Needed: a lid for an opening high on a robot's column, which also carries a small circuit board on its inner side.

- Opening: 110 wide, 130 high, in a flat wall 8 thick.
- Around it, four M6 threads in a 140 x 140 square, centred on the opening.
- Board: 84 x 56, with 3.2 holes at 76 x 48, held 6 off the lid's inner face on self-clinching press-in standoffs. These are 8 long, end flush with the lid's outer face and need a 4.2 hole. It is centred too, and must come out with the lid.
- No screw head for the board may show outside.
- Hall air with carton dust; no load but a hand.
- 150 a year.

A flat lid does the job, since the column's wall is flat and dust is the only thing to keep out.

It is laser-cut from 2 mm DC01. That sheet is soft enough for the standoffs to press into, and thick enough to stay flat between screws 140 apart.

At 170 x 190 it laps the opening by 30 all round. That leaves 15 mm from the screws to the side edges and 25 to the top and bottom. The screw holes are 6.6.

The four standoff holes, 76 x 48 apart, are drilled and reamed to 4.2, because the sheet must close round each standoff's groove as it is pressed in, and that needs a truer hole than the laser leaves. The board passes the opening with 13 mm to spare at each side.

The model, in OpenSCAD:

```openscad
// Hatch cover.

$fn = 96;
eps = 0.01;

cover = [170, 190];
r = 6;
t = 2;

screws = [140, 140];
clear = 6.6;

board_screws = [76, 48];
standoff = 4.2;

module rounded(size, r) {
    offset(r = r)
        square([size.x - 2 * r, size.y - 2 * r], center = true);
}

// Like holes on the corners of a rectangle
module drill(pitch, d, depth) {
    for (x = [-1, 1] * pitch.x / 2, y = [-1, 1] * pitch.y / 2)
        translate([x, y, -eps])
            cylinder(d = d, h = depth + 2 * eps);
}

difference() {
    linear_extrude(t)
        rounded(cover, r);
    drill(screws, clear, t);
    drill(board_screws, standoff, t);
}
```
